Robot wheels, 800 a year, have a rim made of two dished steel halves of 2 mm sheet, and a ring in the outer dish must hold the halves together with the wheel off the machine, against some 3 kN from a tyre at 1 bar, and spread the wheel screws' clamping with the wheel on. The dish is 124 mm across with a 4 mm corner radius; the hub's 74 mm spigot reaches 3 mm past the halves. On a 90 mm circle, with all angles anticlockwise as seen from outside, four M6 screws come from behind at 0, 90, 180 and 270 degrees, their ends reaching 8 mm past the sheets, and four M8 wheel screws pass from outside 36 degrees further on; a 5 mm pin on a 100 mm circle, at 63 degrees, stands 6 mm past the sheets, and mud and water reach everything.

The ring has to be a nut for four screws, a washer for four others and the piece that centres the wheel. The 2 mm sheet would give an M6 only two turns of thread, so the ring is 10 mm thick and takes the full 8 mm of each screw. The tyre's 3 kN is then 750 N a screw.

Outside it is 116 mm: its edge ends exactly where the dish's 4 mm corner radius begins, so it lies flat. The bore is 74.2 mm, 0.1 mm clear of the spigot all round, and the 3 mm overlap centres the wheel.

The wheel screws get 9 mm holes. The pin gets a 6 mm hole from the back, 7 mm deep, so it stays blind. The outer edge is rounded 2 mm.

I turn it from 6061-T6 tube, which wastes less than bar with such a large bore, and drill and tap it from the back. Against mud and water it is painted like the rim, with bore and threads masked, and the M6 screws go in with threadlocker, which keeps water from between steel and aluminium. In the bare bore a film of grease on the hub's spigot does that, and keeps the wheel from seizing there.

The model, in FreeCAD:

```python
"""Rim ring."""

import FreeCAD as App
import Part
from FreeCAD import Vector
from math import cos, radians, sin

PILOT_D, WHEEL_PCD, WHEEL_SCREW_ANGLE = 74, 90, 36
RING_D, RING_T, RING_R = 116, 10, 2
WHEEL_DOWEL_HOLE = 6
RING_DOWEL_DEPTH = 7
WHEEL_DOWEL_PCD, WHEEL_DOWEL_ANGLE = 100, 63
RING_BORE = PILOT_D + 0.2
CLEAR = {3: 3.4, 4: 4.5, 5: 5.5, 6: 6.6, 8: 9}
EDGE = 0.5  # lead-in chamfers


def on_circle(pcd, start):
    return [(pcd / 2 * cos(radians(start + 90 * k)), pcd / 2 * sin(radians(start + 90 * k))) for k in range(4)]


def wheel_dowel(hand=1):
    return on_circle(WHEEL_DOWEL_PCD, hand * WHEEL_DOWEL_ANGLE)[0]


def drilled(shape, d, places, depth=None):
    # from the bottom face up, or right through
    top = RING_T + 1 if depth is None else depth
    return shape.cut([Part.makeCylinder(d / 2, top + 1, Vector(x, y, -1)) for x, y in places])


def rims(shape, z):
    circles = [e for e in shape.Edges if isinstance(e.Curve, Part.Circle) and abs(e.CenterOfMass.z - z) < 1e-4]
    return sorted(circles, key=lambda e: e.Curve.Radius)


ring = Part.makeCylinder(RING_D / 2, RING_T)
ring = ring.cut(Part.makeCylinder(RING_BORE / 2, RING_T + 2, Vector(0, 0, -1)))
ring = ring.makeFillet(RING_R, [rims(ring, RING_T)[-1]])
ring = ring.makeChamfer(EDGE, [*rims(ring, 0), rims(ring, RING_T)[0]])
ring = drilled(ring, CLEAR[8], on_circle(WHEEL_PCD, WHEEL_SCREW_ANGLE))
ring = drilled(ring, 6, on_circle(WHEEL_PCD, 0))
ring = drilled(ring, WHEEL_DOWEL_HOLE, [wheel_dowel()], RING_DOWEL_DEPTH)

result = ring
Part.show(result)
```
